- Inner bone of a prosthetic finger, between knuckle and fingertip. 120 a year.
- Datum: knuckle pivot, X to the fingertip, Z to the back of the finger; mm.
- Knuckle: 5 post in a socket 11 wide, swinging 0 to 100°. The socket's rear wall, 7.5 behind the pivot, stops the open finger. The palm's lugs on both sides of the socket, R7.5 with a flat underside 7.5 below the pivot, stop the closed one.
- Fingertip: pivot at x 33, 5 post, fork 8.2 wide inside, cheeks R7, swinging 0 to 78°. The link stops it both ways, 7.4 from that pivot.
- Neighbouring fingers are 19.5 away.
- A 1 closing cord passes under both pivots, at least 4 from their centres. A 2 elastic passes 4.8 over them.
- Loads on the finger, 73 ahead of the datum: 30 N sideways, or 25 N backward.
- Knocks and sweat.

The side load decides this part: 30 N × 73 mm = 2.2 N m at the knuckle. The rear tongue is 10.2 mm wide, nearly filling its socket, which brings the couple on the eye down to about 215 N. The front tongue sees a shorter lever and is 7.4 mm wide, to suit the fork.

It is printed in solid ABS, lying on its flat back, so that the layers run from pivot to pivot. Both 5.3 mm bores are then drilled.

Between the tongues is an oval body 16 mm wide and 14 mm thick, which leaves 3.5 mm to the next finger. Its front end forms the shoulders that stop the fingertip. A square shoulder on the rear tongue meets the socket's wall.

Grooves 2 mm wide run round a hub of 3.8 mm radius at each pivot. The elastic rides over it at 4.8 mm, and the open finger's cord under it at 4.3 mm. Between the hubs the cord lies on a bar with 2.5 mm lips, so it doesn't chafe. Two pockets in the belly save plastic.

The model, in CadQuery:

```python
"""Finger link."""

import cadquery as cq

LINK_L = 33
KNUCKLE_TRAVEL = 100
BORE_D = 5.3
SWING_PLAY = 0.5
LEAD_IN = 0.4
ELASTIC_D = 2
CHANNEL_D = 2.2
ELASTIC_WAY_D = 2.4
TENDON_Z, ELASTIC_Z = 3.5, 4.8  # the middles of the channels, under and over the pivots
LIP_R = 2.5
LINK_GUIDE_X = (8.5, 3)  # how far the tendon runs free from the knuckle's pivot and from the fingertip's: the lips there set its arms, and so how much of it a digit takes
HUB_R, HUB_GROOVE_W = ELASTIC_Z - ELASTIC_D / 2, 2
FINGER_W = 16
FINGER_R = 7
TONGUE_W = 7.4
KNUCKLE_TONGUE_W = 10.2
LUG_R = FINGER_R + SWING_PLAY
STOP_FROM = 2.5
SHOULDER_R, SHOULDER_X, SHOULDER_LEAN = 0.6, 7.4, KNUCKLE_TRAVEL - 90
BACK_BEVEL, BELLY_R = 1.4, 2
LINK_POCKET, LINK_POCKET_Y = (20.5, 3.7), 4.2  # (shorter than the link by, width)


def side_plane(width):
    """The side view's workplane, set to extrude a width evenly about the middle."""
    return cq.Workplane("XZ", origin=(0, width / 2, 0))


def stop_tongue(length, shoulder, corner, width):
    """A round-ended bar with a square shoulder behind and above its pivot: the stop of an open joint."""
    stop = (
        side_plane(width)
        .polyline([(0, 0), (0, FINGER_R), (-shoulder, FINGER_R), (-shoulder, STOP_FROM), (-FINGER_R + 0.2, 0)])
        .close()
        .extrude(width)
        .edges(cq.selectors.NearestToPointSelector((-shoulder, 0, FINGER_R)))
        .fillet(corner)
    )
    slot = side_plane(width).center(length / 2, 0).slot2D(length + 2 * FINGER_R, 2 * FINGER_R).extrude(width)
    return stop.union(slot)


def tendon_lip(start, end):
    """The bar that holds a tendon in its digit, with a round lip at each end."""
    return (
        cq.Workplane("XY")
        .box(end - start, HUB_GROOVE_W, FINGER_W, centered=(False, True, False))
        .translate((start, 0, -TENDON_Z - CHANNEL_D / 2 - FINGER_W))
        .edges("|Y")
        .fillet(LIP_R)
    )


length = LINK_L
bore_d = BORE_D
rear_w = KNUCKLE_TONGUE_W

bar = tendon_lip(LINK_GUIDE_X[0], length - LINK_GUIDE_X[1])

# the elastic rides over each, and the open digit's tendon under it
hub = (
    side_plane(HUB_GROOVE_W)
    .circle(HUB_R)
    .extrude(HUB_GROOVE_W)
    .union(
        side_plane(HUB_GROOVE_W)
        .polyline([(0, 0), (0, 0.1 - HUB_R), (length / 2 - 1, 0)])
        .close()
        .extrude(HUB_GROOVE_W)
    )
)
hubs = hub.union(hub.mirror("YZ", (length / 2, 0, 0)))

# oval body with a flat back
piece = (
    cq.Workplane("XY", origin=(length / 2, 0, -FINGER_R))
    .ellipse(length / 2 + 1, FINGER_W / 2)
    .extrude(2 * FINGER_R)
    .edges("<Z")
    .fillet(BELLY_R)
    .edges(">Z")
    .chamfer(BACK_BEVEL)
)

# closed, the rear shoulders bear under the palm's lugs; the front ones stop the fingertip both ways
piece = (
    piece.cut(side_plane(2 * FINGER_W).circle(LUG_R + SWING_PLAY).extrude(2 * FINGER_W))
    .cut(
        cq.Workplane("XY")
        .box(2 * LUG_R, 2 * FINGER_W, 2 * FINGER_W)
        .rotate((0, 0, 0), (0, -1, 0), SHOULDER_LEAN)
    )
    .cut(cq.Workplane("XY").box(2 * SHOULDER_X, 2 * FINGER_W, 2 * FINGER_W).translate((length, 0, 0)))
)

# tongues
piece = piece.union(stop_tongue(length, LUG_R, SHOULDER_R, TONGUE_W))
piece = piece.union(stop_tongue(length / 3, LUG_R, SHOULDER_R, rear_w))

# cord grooves round each hub, and the tendon's channel
grooves = (
    side_plane(HUB_GROOVE_W)
    .pushPoints([(-ELASTIC_Z, 0), (length + ELASTIC_Z, 0)])
    .rect(2 * LUG_R, 2 * FINGER_W)
    .extrude(HUB_GROOVE_W)
    .union(
        side_plane(HUB_GROOVE_W)
        .center(length / 2, CHANNEL_D / 2 - TENDON_Z - FINGER_R / 2)
        .rect(length, FINGER_R)
        .extrude(HUB_GROOVE_W)
    )
    .cut(hubs)
    .cut(bar)
)
piece = piece.cut(grooves)

# channel for the elastic
piece = piece.cut(
    cq.Workplane("YZ", origin=(HUB_R / 2, 0, ELASTIC_Z)).circle(ELASTIC_WAY_D / 2).extrude(length - HUB_R)
)

# the belly is hollow on each side of the channels
piece = piece.cut(
    cq.Workplane("XY", origin=(length / 2 + 0.5, 0, ELASTIC_Z))
    .pushPoints([(0, side * LINK_POCKET_Y) for side in (-1, 1)])
    .slot2D(length - LINK_POCKET[0], LINK_POCKET[1])
    .extrude(-FINGER_W)
)

for x, width in ((0, rear_w), (length, TONGUE_W)):
    for side in (-1, 1):
        cheek = cq.Plane(origin=(x, side * width / 2, 0), xDir=(1, 0, 0), normal=(0, side, 0))
        piece = (
            piece.copyWorkplane(cq.Workplane(cheek))
            .pushPoints([(0, 0)])
            .cskHole(bore_d, bore_d + 2 * LEAD_IN, 90)
        )

result = piece
```
